- Closes an encoder box on the back of a motor after the disc has been set and the cable soldered. Up to 90 °C, paper dust.
- Datum: the motor's rear face, z = 0; shaft axis, x = 0; x points to the cable.
- Box: open at the top and at the cable end. Its recess has a round end of radius 15.2 mm about the shaft and straight sides 30.4 mm apart at z = 18, narrowing by 1° a side towards the motor. The ledge lies at z = 16.5; at the cable end a sill ends at z = 3.5. The box's outer end face is at x = 29.5.
- Screw posts: x = 10, y = ±12.3, tops at z = 16.5, for 2 mm thread-forming screws. A flat label will cover one of them.
- Cable bush: fits a 7 mm hole in a 1.5 mm wall, centred at y = 0, z = 11.
- The turning hub reaches z = 15.7.
- 20,000 a year.

Two sides of the box are open, so one L-shaped lid closes both: a top and an end wall. With it off, tools reach the hub from the cable end, and the lid can wait on the soldered cable.

It is injection moulded in PBT-GF30, which keeps its shape at 90 °C. The wall is 1.5 mm. That suits the bush, and the underside at z = 16.5 stays 0.8 mm above the turning hub.

The lid slides into the recess from the cable end, with 0.15 mm of play at its sides, and its end wall stops 0.15 mm above the sill, so it rests on the ledge and the posts. Its sides follow the recess's 1° taper, which also serves as draft. The edge between top and end wall is rounded by 1.5 mm.

The end wall's inner face leans 1° towards the cable on its way down, parallel to the outer face, so the wall is 1.5 mm thick all the way down and the mould's core draws out freely towards the motor side. With 1° the other way, the wall would thicken from 1.3 mm under the top to 1.8 mm at its free edge, and the core would catch on it by about 0.2 mm.

Two 2.2 mm holes, countersunk to 3.9 mm, keep the screw heads flush. The 7 mm hole for the bush lies across the mould's opening direction, so a slide forms it.

The model, in OpenSCAD:

```openscad
// Encoder lid.

$fn = 96;

ENCODER_W = 31.6;
ENCODER_END = 29.5;
ENCODER_H = 18;
ENCODER_EDGE_R = 1.5;
ENCODER_DRAFT = 1;
SILL_H = 3.5;
ENCODER_RIM = 0.9;
LID_T = 1.5;
LID_PLAY = 0.15;
LID_SCREWS = [[10, 12.3], [10, -12.3]];
CABLE_H = 11;
BUSH_HOLE = 7;
eps = 0.01;

function lean(height, angle) = height * tan(angle);

// The encoder's drafted plan, inset from its outside, running on past the cable end.
module encoder_tub(inset, floor, top = ENCODER_H) {
    r = ENCODER_W / 2 - inset + lean(floor, ENCODER_DRAFT);
    hull()
        for (x = [0, ENCODER_END + 2])
            translate([x, 0, floor])
                cylinder(h = top - floor, r1 = r, r2 = r + lean(top - floor, ENCODER_DRAFT));
}

// The encoder's side view, drawn across its width: the top, the rounded edge and the cable end.
module encoder_side(inset = 0, slope = ENCODER_DRAFT, reach = ENCODER_W) {
    end = ENCODER_END - inset;
    top = ENCODER_H - inset;
    edge_r = ENCODER_EDGE_R - inset / 2;
    rotate([90, 0, 0])
        linear_extrude(2 * reach, center = true)
            offset(r = edge_r) offset(delta = -edge_r)
                polygon([
                    [-reach, 0],
                    [end + lean(CABLE_H, slope), 0],
                    [end + lean(CABLE_H - top, slope), top],
                    [-reach, top],
                ]);
}

// A countersunk through hole, going down from the top of the lid.
module screw_hole(r, sink_r) {
    translate([0, 0, -LID_T - 1])
        cylinder(h = LID_T + 2, r = r);
    translate([0, 0, r - sink_r])
        cylinder(h = sink_r - r + eps, r1 = r, r2 = sink_r + eps);
}

difference() {
    intersection() {
        encoder_tub(ENCODER_RIM + LID_PLAY, SILL_H + LID_PLAY);
        encoder_side();
    }
    encoder_side(LID_T);  // parallel to the outside, so that the core draws out towards the motor
    for (p = LID_SCREWS)
        translate([p[0], p[1], ENCODER_H])
            screw_hole(1.1, 1.95);
    translate([ENCODER_END, 0, CABLE_H])
        rotate([0, 90, 0])
            cylinder(h = 4 * LID_T, r = BUSH_HOLE / 2, center = true);
}
```
